- Main upright of the lighter leg of a measuring machine's bridge.
- Datum: z = 0 on the granite table, x = 0 at the leg's middle, y = 0 at the face toward the workpiece. Nothing may pass y = 0.
- Above: a steel head plate, its underside at z = 1,631 mm.
- Behind: a flat steel plate 300 mm wide and 8 mm thick, its front at y = -212 mm, which closes the leg.
- Inside: a steel floor 284 x 204 x 20 mm, its top at z = 85 mm, with 14 mm corner radii.
- Under that floor stands an air bearing, 180 mm in diameter and 55 mm high, centred at y = -105 mm. It needs a guard against knocks, which must never touch the stone.
- Load: 6 kN downward.
- The leg is stress-relieved at 600 °C.
- 20 a year.

Strength is no issue: 6 kN on about 5,550 mm² of steel is 1.1 MPa. What matters is a stiff, closed leg with few welds.

So one 8 mm S235 plate is laser-cut and folded to a U, 300 mm wide and 212 mm deep. It gives three sides of the box at once, and its open edges meet the rear plate. Four separate plates would need two more long seams, each pulling the leg out of true.

Inside, the U is 284 mm wide, which fits the floor. The bends have a 12 mm inside radius, one and a half times the thickness, and the floor's 14 mm corners clear them.

The channel is 1,623 mm long. It meets the head plate at the top and ends 8 mm above the stone, so it guards the air bearing on three sides without touching the table.

It has no holes, and its ends are cut square. It is coated with the finished leg.

The part in FreeCAD (millimetres):

```python
"""Post channel. Here z = 0 is its lower end, 8 mm above the granite table."""

import FreeCAD as App
import Part
from FreeCAD import Vector

BEAM_LOW = 2405
PLATE = 25
SEAT_CUT = 1
LEG_HEAD = BEAM_LOW + SEAT_CUT - PLATE
POST_X = 150
POST_Y = (-15, 205)
POST_LOW = 758
POST_WALL = 8
POST_BEND = 12


def upright_edges(shape, y):
    return [e for e in shape.Edges if e.BoundBox.ZLength > 1 and abs(e.CenterOfMass.y - y) < 1e-4]


def make_post_channel():
    deep = POST_Y[0] + POST_WALL - POST_Y[1]
    height = LEG_HEAD - POST_LOW
    inner_x = POST_X - POST_WALL
    outer = Part.makeBox(2 * POST_X, -deep, height, Vector(-POST_X, deep, 0))
    inner = Part.makeBox(2 * inner_x, -deep - POST_WALL + 1, height + 2, Vector(-inner_x, deep - 1, -1))
    part = outer.cut(inner)
    part = part.makeFillet(POST_BEND, upright_edges(part, -POST_WALL))
    return part.makeFillet(POST_BEND + POST_WALL, upright_edges(part, 0))


result = make_post_channel()
Part.show(result)
```
